Two of these arms, one above the other, keep a balance's load receiver upright. Each joins the moving receiver to the fixed column through four thin flexures, screwed on flat.

Datum: the front hinge line, y to the rear. The rear hinge line is at y = 75. Each flexure bends over a free length of 4 mm centred on its hinge line, so the arm's edges must lie 2 mm inside both lines. Flexure screws, M2.5, are at x = ±22, y = 5.5 and 69.5, under clamp plates 7 mm square.

From the flexures' plane there is 6 mm of height, and x = ±28 in width. In the lower place, screw heads and a probe hang into that height within x = ±14, y = 52 to 58. An off-centre overload pulls or pushes with 12 N lengthwise and 9 N sideways. Column and receiver are aluminium, 10 to 35 °C. 5,000 a year.

Only the flexures may bend, so the arm itself has to be stiff in its plane. I cut a rectangular frame, 52 x 71 mm, by laser from 4.76 mm aluminium sheet. Aluminium expands like column and receiver, so temperature doesn't push the flexures out of line.

The sides are 8 mm wide. Under 9 N sideways, two rails over the 55 mm window bend by 9 x 55³ / (24 x 70,000 x 203) = 0.004 mm, which is negligible. The window saves weight and clears the screw heads and probe, so one part fits both places. Its corners have 4 mm radii.

The end bars are also 8 mm wide, enough for the 7 mm clamp plates. The four screw holes are tapped M2.5 right through, which gives 4.76 mm of thread without nuts. The ends are straight, because their edges set where the flexures start to bend.

CAD program (OpenSCAD, mm):

```openscad
// Guide. The front hinge line is at y = 15 here, so every y is 15 mm more than in the brief.

$fn = 96;

SIDES = [-1, 1];
LEAF_PITCH = 11;
LEAF_GAP = 4;
CLAMP = (LEAF_PITCH - LEAF_GAP) / 2;
RECEIVER_Y = [6, 13];
RECEIVER_HALF = 26;
COLUMN_Y = [92, 102];
GUIDE_Y = [RECEIVER_Y[1] + LEAF_GAP, COLUMN_Y[0] - LEAF_GAP];
GUIDE_T = 4.76;
GUIDE_X = 22;
GUIDE_RAIL = 8;

GUIDE_TAPS = [for (s = SIDES, y = [GUIDE_Y[0] + CLAMP, GUIDE_Y[1] - CLAMP]) [s * GUIDE_X, y]];

// A rectangle from corner to corner, with rounded corners.
module rounded_box(x0, y0, x1, y1, radius) {
    translate([x0 + radius, y0 + radius])
        offset(r = radius)
            square([x1 - x0 - 2 * radius, y1 - y0 - 2 * radius]);
}

module guide() {
    half = RECEIVER_HALF;
    rail = GUIDE_RAIL;
    linear_extrude(height = GUIDE_T)
        difference() {
            rounded_box(-half, GUIDE_Y[0], half, GUIDE_Y[1], 1);
            rounded_box(rail - half, GUIDE_Y[0] + rail, half - rail, GUIDE_Y[1] - rail, 4);
            for (p = GUIDE_TAPS)
                translate(p)
                    circle(r = 1.25);
        }
}

guide();
```
